A microlitre syringe hangs in a grooved seat and has to be changed by hand, without tools. Please design the piece that holds its barrel down.

Datum: the syringe's axis and the flat top of the seat. The barrel's glass flange rests on that top, 11 mm across and nominally 2 mm thick, though flanges vary a little. An M3 thumb screw with a 10 mm head, 2.5 mm high, enters the seat 11 mm to the right of the axis. The seat's edge is 16 mm to the right. A plunger wire of 0.85 mm runs up the axis, and the plunger's holder comes down to 7 mm above the seat, so part and screw head together must stay below that. A 6 mm spindle stands 12 mm behind the axis; the front is free.

The plunger drive can pull the barrel upward with up to 60 N. Clean, dry room. 150 a year.

The latch turns on the thumb screw: loosen it, swing the lip to the front, and the barrel is free. It is milled from 6061-T6.

The body is a 10 mm disc, 4 mm high, so with the screw head it reaches 6.5 mm of the 7 mm allowed. A lip 2 mm thick and 10 mm wide reaches 9 mm from the screw. It covers 3.5 mm of the flange and stops 2 mm short of the plunger's axis.

The lip's underside is 2 mm above the seat. The disc's underside is cut back by 0.3 mm except for a heel on the far side, from 2.5 mm beyond the screw outward. The latch can therefore tip on the heel and still press on a flange slightly thicker or thinner than 2 mm. At the lip's root, 60 N x 4 mm / 6.7 mm³ = 36 MPa, well within the alloy.

The part in CadQuery (millimetres):

```python
"""Syringe latch. Turns over the barrel's flange. It stands on its heel, so the thumb screw clamps a flange that is thick or thin.
The origin is on the thumb screw's axis, at the top of the seat; the syringe's axis is at x = -11."""

import cadquery as cq

UNC_6 = 3.5  # 6-32 UNC
CLEARANCE = {2: 2.4, 2.2: 2.7, 2.5: 2.9, 3: 3.4, UNC_6: 4, 4: 4.5, 5: 5.5, 6: 6.6}
BARREL_FLANGE = (11, 2)
LATCH_X = 11
LATCH_D = 10
LATCH_H = 4

heel_relief = (
    cq.Workplane("XY")
    .box(LATCH_D, 2 * LATCH_D, 0.3, centered=(False, True, False))
    .translate((LATCH_D / 4 - LATCH_D, 0, 0))
)

arm = (
    cq.Workplane("XY", origin=(2 - LATCH_X, 0, BARREL_FLANGE[1]))
    .box(LATCH_X - 2, LATCH_D, LATCH_H - BARREL_FLANGE[1], centered=(False, True, False))
    .edges("|Z and <X")
    .fillet(2)
)

result = (
    cq.Workplane("XY")
    .circle(LATCH_D / 2)
    .extrude(LATCH_H)
    .cut(heel_relief)
    .union(arm)
    .faces(">Z")
    .workplane(origin=(0, 0, LATCH_H))
    .hole(CLEARANCE[3])
)
```
